Between shoulder and elbow of a machine tending arm, this link joins two reducers whose output faces lie in one plane, with parallel axes 790 mm apart. The shoulder reducer has a 160 mm spigot and twelve M10 threads on 128 mm, the elbow reducer a 112 mm spigot and ten M8 threads on 84 mm, and each gives off spent grease through a port on its axis. The forearm swings past on the reducers' side, so apart from its stops the link may only reach up to 110 mm the other way, where a cable harness is clamped 186 and 614 mm from the shoulder, each time with two M5 screws 31.5 mm apart. A sheet duct over the harness has four M5 screws, in pairs 64 mm apart, 226 and 574 mm from the shoulder. Torque peaks at 3 kN m at the shoulder and 1 kN m at the elbow; past each end of travel, which is 260° at the shoulder and 280° at the elbow, the link must meet bumpers 134 mm from the shoulder axis and 98 mm from the elbow axis, in a crash with 76 and 29 kN. The bumpers are 40 and 30 mm across, and their middles lie 25 mm from the output faces, on the reducers' side. Each pair stands back to back with its outer faces 78 and 46 mm apart, and in mid-travel lies beyond its axis: at the shoulder in line with the link, at the elbow 3° clockwise of that line, seen from the reducers' side with the elbow up. Build rate: 200 a year, for coolant mist.

A closed box resists bending and twist together, so the link is cast hollow in sand. Between the hubs it is 126 mm high and 72 mm deep with 7 mm walls. With its rounded corners its section modulus is about 76,000 mm³, so 3 kN m gives 39 MPa. Aluminium would carry that too, but not the crash. The lugs that meet the bumpers are cast on beside the hubs, and ductile iron yields at their corners before it cracks.

Each lug's flanks are angled to lie flat on the bumper 1.5° past its end of travel.

The screws pass through 20 mm hub walls from the open side, so the arm comes off without opening a reducer. In each hub a 26 mm column leads the grease from the port to a plug outside. Five round holes on the reducers' side carry the core and let the sand out; rubber bungs then close them. A raised flat on the other side takes the harness clamps. The three 9 mm holes that hold the casting on the mill go through this flat into the box, and left open they would let the coolant in. So once the casting is milled, and before it is painted, a steel plug 9 mm across and 10 mm long is glued flush into each with retaining compound; the wall there is at least 11 mm thick. The plugs have no heads, for the clamp 614 mm from the shoulder overlaps the last hole by 0.5 mm.

The model, in build123d:

```python
"""Upper arm. The origin lies on the shoulder axis, and z runs to the elbow. The reducers' output faces lie at y = -126; the link reaches from there toward -y, and its lugs toward +y."""

import functools
import math
from bisect import bisect
from collections import namedtuple
from itertools import accumulate
from build123d import *

X, Y, Z = Vector(1, 0, 0), Vector(0, 1, 0), Vector(0, 0, 1)
Thread = namedtuple("Thread", "pitch drill clear head key sink")  # ISO 261, ISO 273 and ISO 4762
METRIC = {3: Thread(0.5, 2.5, 3.4, 5.5, 2.5, 6.5), 4: Thread(0.7, 3.3, 4.5, 7, 3, 7.5), 5: Thread(0.8, 4.2, 5.5, 8.5, 4, 9.5),
    6: Thread(1, 5, 6.6, 10, 5, 11),
          8: Thread(1.25, 6.8, 9, 13, 6, 15), 10: Thread(1.5, 8.5, 11, 16, 8, 18), 12: Thread(1.75, 10.2, 13.5, 18, 10, 20),
          16: Thread(2, 14, 17.5, 24, 14, 28)}
Bolts = namedtuple("Bolts", "points way size length grip")  # points lie on the tapped face; way leads to the heads, which bear grip further on
Drilled = namedtuple("Drilled", "points way d depth size tap kind", defaults=(0, 0, "drill"))  # from points, against way; kind: drill, flat, ream or bore
Seat = namedtuple("Seat", "points way d height inner lead island", defaults=(0, 0, 0))  # a round pocket from its floor; inner is open already; lead: chamfer of a fit; island stays
Flat = namedtuple("Flat", "points way w h height walled", defaults=(False,))  # a milled face, by its middle; walled if the cutter must stay inside it
Slot = namedtuple("Slot", "points way w height")  # a keyway between two points on its floor
Motor = namedtuple("Motor", "frame pilot spigot circle bolt flange stator brake cap shaft collar reach key")
Reducer = namedtuple("Reducer", "od body circle count bolt carrier out_circle out_count out_bolt flange length wall motor")
Stop = namedtuple("Stop", "joint radius angle face t foot tongue bolts pins bumper")  # a T of plate on a face about a joint's axis; x runs along its foot
Bumper = namedtuple("Bumper", "d length stud stud_length")


def on(point, way):
    """The plane through a point that faces one of the six ways."""
    return Plane(point, x_dir=Y if abs(way.X) > 0.5 else X, z_dir=way)


def at(point, way=Z):
    return on(point, way).location


def ring(z, d, count, first=0):
    return [Vector(d / 2, 0, z).rotate(Axis.Z, first + 360 * k / count) for k in range(count)]


def grid(xs, ys, zs):
    return [Vector(x, y, z) for x in xs for y in ys for z in zs]


def both(half, middle=0):
    return middle - half, middle + half


def oblong(w, h, r, u=0, v=0):
    return [(u + i * w / 2, v + j * h / 2, r) for i, j in ((-1, -1), (1, -1), (1, 1), (-1, 1))]


def mirrored(corners):
    """A symmetric outline from its right half."""
    return corners + [(-u, *rest) for u, *rest in corners[::-1]]


def spot(place, *point):
    return (place * Pos(Vector(*point))).position


def heading(place, way):
    return spot(place, way) - place.position


def carried(place, *features):
    """Features that were sized in the frame at place."""
    return [f._replace(points=[spot(place, p) for p in f.points], way=heading(place, f.way)) for f in features]


def tapped(bolts, through=0):
    thread = METRIC[bolts.size]
    tap = through or math.ceil(bolts.length - bolts.grip + 1.5 * thread.pitch)
    return Drilled(bolts.points, bolts.way, thread.drill, through or tap + math.ceil(2.5 * thread.pitch), bolts.size, tap)


def cleared(bolts, top=None, bottom=0):
    top = bolts.grip if top is None else top
    return Drilled([p + bolts.way * top for p in bolts.points], bolts.way, METRIC[bolts.size].clear, top - bottom)


def seat(floor, mouth, d, inner=0, lead=0):
    """A round pocket on the z axis."""
    return Seat([Z * floor], Z if mouth > floor else -Z, d, abs(mouth - floor), inner, lead)


def clamp_bolts(place, bore, engaged=8):
    """A cable clamp stands on its place, with the cable along x."""
    return carried(place, Bolts(grid([0], both(bore / 2 + 8), [0]), Z, 5, clamp_height(bore) + engaged, clamp_height(bore)))[0]


def clamp_height(bore):
    return 5 * math.ceil((bore + 8) / 5) + 2


def plug_at(point, way):
    return Bolts([Vector(point)], way, 10, 8, 0)


def port_recess(point, way):
    """For the O-ring round a grease way that crosses a joint face."""
    return Drilled([point], way, 13.5, GROOVE, kind="flat")


def output_bolts(unit):
    return Bolts(ring(unit.length + PILOT, unit.out_circle, unit.out_count), Z, unit.out_bolt, HUB_WALL + 15, HUB_WALL)


UPPER_ARM = 790
LIMITS = {"J1": (-170, 170), "J2": (-100, 160), "J3": (-95, 185), "J4": (-200, 200), "J5": (-140, 140), "J6": (-270, 270)}  # degrees; the lugs follow from J2, the shoulder, and J3, the elbow
ACROSS = at((0, 0, 0), -Y)
J3_AXIS = Pos(0, 0, UPPER_ARM) * ACROSS
STOCK, DRAFT, LEAD, PILOT = 3, 1.5, 0.5, 4  # machining stock, draft, lead-in chamfer, depth of a pilot
CUTTER_R = 8  # inside corners of milled faces
SHEET, THIN = 3.04, 1.9  # steel gauges
BIG_MOTOR = Motor(130, 110, 5, 145, 8, 12, 135, 178, 212, 24, 10, 50, 8)
MID_MOTOR = Motor(90, 80, 5, 100, 6, 9, 115, 152, 182, 16, 8, 40, 5)
ARM_BUNDLE = 15.5
J2_REDUCER = Reducer(220, 186, 203, 16, 8, 160, 128, 12, 10, 29, 80, 44, BIG_MOTOR)
J3_REDUCER = Reducer(160, 132, 146, 12, 6, 112, 84, 10, 8, 23, 70, 54, MID_MOTOR)
CORD = 2
GROOVE = 0.8 * CORD
GREASE_WAY = 8  # grease passes a reducer along its three cranks, and leaves by a hole in the output face
J2_STOP = Stop("J2", 134, 240, 36, 38.1, (-102, 54), 28, Bolts(grid(both(38), [0], [0]), Z, 16, 50, 26),
    Bolts(grid((-90, -64), [0], [0]), Z, 16, 50, 24), Bumper(40, 25, 10, 12))
J3_STOP = Stop("J3", 98, 48, 52, 31.75, both(36), 16, Bolts(grid(both(24), [0], [0]), Z, 10, 50, 22),
    Bolts([Z * 0], Z, 16, 60, 14), Bumper(30, 15, 8, 7))
OVERRUN = 1.5
BUMPER_Z = 101
ARM_FACE, ARM_PARTING, ARM_WALL, HUB_WALL = -122, -160, 7, 20
ARM_PLANE = Plane((0, 0, 0), x_dir=Z, z_dir=Y)
ARM_ROWS = [(x, -half, half, outer, inner, 5, ARM_PARTING) for x, half, outer, inner in (
    (-112, 112, -210, -125), (15, 111, -210, -125), (90, 97, -208, -125), (170, 77, -204, -126), (250, 66, -201, -127),
    (450, 63, -199, -127),
    (640, 63, -197, -127), (720, 74, -194, -125), (780, 82, -192, -125), (872, 82, -192, -125))]
ARM_ROOM = [(x, -half, half, outer, inner, 5, ARM_PARTING) for x, half, outer, inner in (
    (116, 83, -205, -126), (170, 77, -204, -126), (250, 66, -201, -127), (450, 63, -199, -127), (640, 63, -197, -127),
    (700, 68, -195, -126))]
BUNGS = (50, 36, 20)
ARM_HOLES = [(-14, 196, BUNGS[0]), (-4, 272, BUNGS[1]), (0, 436, BUNGS[1]), (0, 600, BUNGS[1]), (36, 198, BUNGS[2])]  # x, z, diameter: they carry the core
Hub = namedtuple("Hub", "place unit boss recess top")
ARM_HUBS = [Hub(ACROSS, J2_REDUCER, 190, 158, 212), Hub(J3_AXIS, J3_REDUCER, 140, 110, 194)]
COLUMN_D, ISLAND = 26, 50  # a column leads the spent grease through a hub's recess, to a plug in the middle of its cap
ARM_PAD, ARM_PAD_W, ARM_PAD_Z = -205, 84, (160, 640)  # the harness lies on this
ARM_CLAMPS = [Plane((0, ARM_PAD, z), x_dir=Z, z_dir=-Y).location for z in (186, 614)]
ARM_HOLDING = Drilled([Vector(x, ARM_PAD, z) for x, z, _ in ARM_HOLES[1:4]], -Y, 9, 24)  # holds the casting on the mill; plugs 9 x 10, glued in flush, then close the holes
ARM_DUCT_BOLTS = Bolts(grid(both(32), [ARM_PAD], (226, 574)), -Y, 5, 8, THIN)


def cap_bolts(hub):
    return Bolts(ring(hub.top, (hub.boss + hub.recess) / 2, 4, 45), Z, 5, 12, SHEET)


def hub_outlet(hub):
    return plug_at(Z * hub.top, Z)


def hub_cuts(hub):
    face = -ARM_FACE + PILOT
    floor, half = face + HUB_WALL, (hub.top - face) / 2 + 1
    return carried(hub.place, seat(-ARM_FACE, -ARM_FACE - STOCK, hub.boss + 8),
        seat(-ARM_FACE + PILOT, -ARM_FACE, hub.unit.carrier, 0, LEAD),
                   seat(hub.top, hub.top + STOCK, hub.boss + 8, hub.recess - 10), seat(floor, floor + STOCK, hub.recess - 8)._replace(island=ISLAND),
                   seat(hub.top, hub.top + STOCK, COLUMN_D + 8), tapped(hub_outlet(hub))._replace(depth=half, tap=15),
                   port_recess(Z * face, -Z), Drilled([Z * face], -Z, GREASE_WAY, half),
                   *carried(Pos(0, 0, -ARM_FACE - hub.unit.length), cleared(output_bolts(hub.unit))), tapped(cap_bolts(hub)))


ARM_CUTS = [*hub_cuts(ARM_HUBS[0]), *hub_cuts(ARM_HUBS[1]),
    *[tapped(bolts, 18) for bolts in (ARM_DUCT_BOLTS, *(clamp_bolts(place, ARM_BUNDLE) for place in ARM_CLAMPS))]]


def outline_at(x, y0, y1, z0, z1, n, mid, slope, side):
    """The outline across X at x: y0 to y1 wide at height mid, z0 to z1 high. n: 2 an ellipse, 3 full, 6 nearly square; (above, below) if they differ. Both halves lean in from mid by slope, the draft."""
    y, half, edges = (y0 + y1) / 2, (y1 - y0) / 2, []
    for high, power in zip((z1 - mid, z0 - mid), n if isinstance(n, tuple) else (n, n)):
        if abs(high) < 1e-6:
            edges.append(Edge.make_line((x, y1, mid), (x, y0, mid)))
            continue
        lean = min(slope * abs(high), 0.6 * half)
        turns = [k * math.pi / 400 for k in range(401)]
        rise = [abs(math.sin(t)) ** (2 / power) if 0 < k < 400 else 0 for k, t in enumerate(turns)]
        fine = [Vector(x, y + (half - lean * r) * math.copysign(abs(math.cos(t)) ** (2 / power), math.cos(t)), mid + high * r)
            for t, r in zip(turns, rise)]
        run = [0, *accumulate((b - a).length for a, b in zip(fine, fine[1:]))]
        spots = [(bisect(run, s := run[-1] * k / 12) - 1, s) for k in range(1, 12)]
        points = [fine[0], *(fine[i] + (fine[i + 1] - fine[i]) * ((s - run[i]) / (run[i + 1] - run[i])) for i, s in spots), fine[-1]]
        ways = [Vector(0, -lean, way * high).normalized() * (run[-1] / 12) for way in (1, -1)]
        edges.append(Edge.make_spline(points, ways, parameters=list(range(13)), scale=False))
    return Wire([edges[side < 0], Edge.make_line((x, y0, mid), (x, y1, mid))] if side else edges)


def rounded(s, depth, how):
    """Rows that close the end s over depth: a "dome", a barrel about "y" or "z" (which narrows at its tip, for draft), or "flat" with an edge of that radius."""
    x, y0, y1, z0, z1, n, mid = s
    y, out = (y0 + y1) / 2, []
    for f in (0.12, 0.2, 0.3, 0.4, 0.5, 0.6, 0.7, 0.8, 0.87, 0.93, 0.97, 0.99, 1):
        fy, fz = {"dome": (f, f), "y": (1, f), "z": (f, 1 - (1 - f) ** 4 * 1.3), "flat": (1, 1)}[how]
        edge = abs(depth) * (1 - f) * (how == "flat")
        out.append((x + depth * (1 - math.sqrt(1 - f * f)), y + (y0 - y) * fy + edge, y + (y1 - y) * fy - edge,
            mid + (z0 - mid) * fz + edge, mid + (z1 - mid) * fz - edge, n, mid))
    return out


def even(rows):
    """Rows at even steps, on curves that pass through the given ones and never overshoot them: a loft through uneven sections bulges."""
    flat = [(*r[:5], *(r[5] if isinstance(r[5], tuple) else (r[5], r[5])), r[6]) for r in rows]
    steps = [math.hypot(b[0] - a[0], max(abs(v - u) for u, v in zip(a[1:5], b[1:5]))) for a, b in zip(flat, flat[1:])]
    rates = [[(v - u) / h for u, v in zip(a, b)] for a, b, h in zip(flat, flat[1:], steps)]
    slopes = [rates[0], *([2 * p * q / (p + q) if p * q > 0 else 0 for p, q in zip(a, b)] for a, b in zip(rates, rates[1:])), rates[-1]]
    out, count = [], min(max(round(sum(steps) / 15), 20), 40)
    for i in range(count):
        s, k = i * sum(steps) / (count - 1), 0
        while k < len(steps) - 1 and s > steps[k]:
            s, k = s - steps[k], k + 1
        t, h = s / steps[k], steps[k]
        r = [(1 + 2 * t) * (1 - t) ** 2 * a + t * (1 - t) ** 2 * h * p + t * t * (3 - 2 * t) * b + t * t * (t - 1) * h * q
            for a, b, p, q in zip(flat[k], flat[k + 1], slopes[k], slopes[k + 1])]
        out.append((*r[:5], (r[5], r[6]), r[7]))
    return out


def laid(rows, wall, start, end, past):
    rows = [(*r[:5], r[5] if len(r) > 5 else 2.5, r[6] if len(r) > 6 else (r[3] + r[4]) / 2) for r in rows]
    if wall:
        slope = lambda k, i: (rows[min(k + 1, len(rows) - 1)][i] - rows[max(k - 1, 0)][i]) / (rows[min(k + 1,
            len(rows) - 1)][0] - rows[max(k - 1, 0)][0])
        rows = [(r[0], *(r[i] + wall * math.hypot(1, slope(k, i)) * (1 if i % 2 else -1) for i in range(1, 5)), *r[5:])
            for k, r in enumerate(rows)]
    for way, how in ((1, start), (-1, end)):
        first, rest = (rows[0], rows[1:]) if way > 0 else (rows[-1], rows[-2::-1])
        first = (first[0] + way * (wall if how else -past * bool(wall)), *first[1:])
        rows = ((rounded(first, way * max(how[0] - wall, 1), how[1]) if how else [first]) + rest)[::way]
    return even(rows)


def body(rows, wall=0.0, start=None, end=None, side=0, past=1.0, draft=1.5, at=Plane.XY):
    """A smooth solid along X through rows (x, y0, y1, z0, z1, n, mid); n and mid may be left off; mid = z0 (a flat bottom) is for solid bodies with square or dome ends only.
    start, end: (depth, "dome", "y", "z" or "flat") closes that end inside the first or last x, round or with an edge radius, and the next row lies further in than depth; None cuts it square and leaves it open.
    With wall: the room inside, which runs past an open end. side: 1 or -1 gives only what lies above or below mid; a room then reaches 1 past it, so that a half shell is the one less the other. at: where X, Y and Z lie."""
    rows = [(*r[:6], r[6] - side * bool(wall)) for r in laid(rows, wall, start, end, past)]
    near = [(rows[max(k - 1, 0)], rows[min(k + 1, len(rows) - 1)]) for k in range(len(rows))]
    steep = [min(math.hypot(1, max(abs(b[1] - a[1]), abs(b[2] - a[2])) / (b[0] - a[0])), 4) for a, b in near]
    return Solid.make_loft([at * outline_at(*r, math.tan(math.radians(draft)) * s, side) for r, s in zip(rows, steep)])


def polygon(corners):
    """A face from corners (u, v) or (u, v, radius)."""
    with BuildSketch() as sketch:
        with BuildLine():
            Polyline(*[c[:2] for c in corners], close=True)
        make_face()
        for corner in corners:
            if len(corner) > 2:
                fillet(sketch.vertices().sort_by_distance((*corner[:2], 0))[0], corner[2])
    return sketch.face()


def grown(corners, by):
    """An anticlockwise outline, moved outward."""
    out = []
    for before, here, after in zip(corners[-1:] + corners[:-1], corners, corners[1:] + corners[:1]):
        a, b = (Vector(q[1] - p[1], p[0] - q[0]).normalized() for p, q in ((before, here), (here, after)))
        shift = (a + b) * (by / (1 + a.dot(b)))
        out.append((here[0] + shift.X, here[1] + shift.Y, max(here[2] + math.copysign(1, a.cross(b).Z) * by, 1)))
    return out


def slab(plane, corners, *heights, edge=0, draft=DRAFT):
    """An outline drawn from its plane to one height or two, with draft and rounded ends."""
    with BuildPart() as block:
        for height in heights:
            loft([plane * polygon(corners), plane.offset(height) * polygon(grown(corners, -abs(height) * math.tan(math.radians(draft))))],
                ruled=True)
        for height in heights if edge else ():
            fillet(block.faces().sort_by(Axis(plane.origin, plane.z_dir * height))[-1].edges(), edge)
    return block.part


def prism(plane, corners, height):
    return Solid.extrude(plane * polygon(corners), plane.z_dir * height)


def spun(profile):
    """A profile (radius, z) revolved about z."""
    return Solid.revolve(Plane.XZ * polygon(profile), 360, Axis.Z)


def boss(d, start, end, edge=3):
    """A drafted boss on the z axis, d across at its end."""
    return spun([(0, start), (d / 2 + abs(end - start) * math.tan(math.radians(2)), start), (d / 2, end, edge), (0, end)])


def cutter(cut):
    """What a feature takes away, at the origin."""
    if isinstance(cut, Flat):
        return prism(Plane.XY, oblong(cut.w, cut.h, CUTTER_R), cut.height + 1)
    if isinstance(cut, Slot):
        b = on(cut.points[0], cut.way).to_local_coords(cut.points[1])
        return Pos(b / 2) * prism(Plane((0, 0, 0), x_dir=b), oblong(b.length + cut.w, cut.w, cut.w / 2 - 0.01), cut.height + 1)
    r = cut.d / 2
    if isinstance(cut, Seat):
        core, top = max(min(cut.inner / 2 - 3, r - 2 * CUTTER_R), cut.island / 2), cut.height + 1
        mouth = [(r, cut.height - cut.lead), (r + cut.lead, cut.height), (r + cut.lead, top)] if cut.lead else [(r, top)]
        return spun([(core, 0), (r, 0), *mouth, (core, top)])
    point = r / math.tan(math.radians(59)) if cut.kind in ("drill", "ream") else 0
    wall = [(cut.size / 2, 0), (cut.size / 2, -cut.tap), (r, -cut.tap)] if cut.size else [(r, 0)]
    return spun([(0, 0), *wall, *([(r, -cut.depth)] if cut.depth > cut.tap else []), (0, -cut.depth - point)])


def machine(*cuts):
    """Takes milled faces, seats and holes out of the piece being built."""
    for cut in cuts:
        tool = cutter(cut)
        add([at(p, cut.way) * tool for p in cut.points[:1 if isinstance(cut, Slot) else None]], mode=Mode.SUBTRACT)


def stop_lug(stop):
    """Opposite the stop in the middle of the joint's range; each flank lies flat on a bumper past its end."""
    low, high = LIMITS[stop.joint]
    flank = [spot(Rot(0, 0, (high - low) / 2 + OVERRUN - 180), -stop.tongue / 2 - stop.bumper.length, r) for r in both(stop.bumper.d / 2 + 2, stop.radius)]
    inner, outer = (p.rotate(Axis.Z, p.get_angle(Y) * 2 / 3) for p in flank)
    outline = mirrored([(inner.X, inner.Y, 60), *((p.X, p.Y, 4) for p in flank), (outer.X, outer.Y, 60)])
    root, tip = -ARM_PARTING, BUMPER_Z - stop.bumper.d / 2
    lug = slab(Plane.XY.offset(root), grown(outline, (root - BUMPER_Z) * math.tan(math.radians(DRAFT))), tip - root, edge=3)
    return Rot(0, 0, stop.angle + (low + high) / 2 + 90) * lug


@functools.cache
def upper_arm_skin():
    with BuildPart() as arm:
        add(body(ARM_ROWS, start=(ARM_ROWS[0][2], "z"), end=(ARM_ROWS[-1][2], "z"), at=ARM_PLANE))
        add(slab(Plane.XZ.offset(180), oblong(ARM_PAD_W, ARM_PAD_Z[1] - ARM_PAD_Z[0], 16, 0, sum(ARM_PAD_Z) / 2), -ARM_PAD - 180, edge=3))
        for hub in ARM_HUBS:
            add(hub.place * boss(hub.boss, -ARM_PARTING - 8, -ARM_FACE - STOCK))
            add(hub.place * boss(hub.boss, -ARM_PARTING + 8, hub.top + STOCK))
        add([ACROSS * stop_lug(J2_STOP), J3_AXIS * stop_lug(J3_STOP)])
    return arm.part


@functools.cache
def upper_arm_room():
    with BuildPart() as room:
        add(body(ARM_ROOM, ARM_WALL, start=(20, "flat"), end=(20, "flat"), at=ARM_PLANE))
        for x, z, d in ARM_HOLES:
            add(at((x, 0, z), Y) * boss(d - 2, ARM_PARTING + 10, ARM_FACE + 22, 1))
        for hub in ARM_HUBS:
            add(hub.place * boss(hub.recess - 4, hub.top + 22, -ARM_FACE + PILOT + HUB_WALL + STOCK, 2))
            add(hub.place * boss(COLUMN_D, -ARM_FACE + HUB_WALL, hub.top + STOCK, 2), mode=Mode.SUBTRACT)
    return room.part


with BuildPart() as arm:
    add(upper_arm_skin())
    add(upper_arm_room(), mode=Mode.SUBTRACT)
    machine(ARM_HOLDING, *ARM_CUTS)

result = arm.part
```
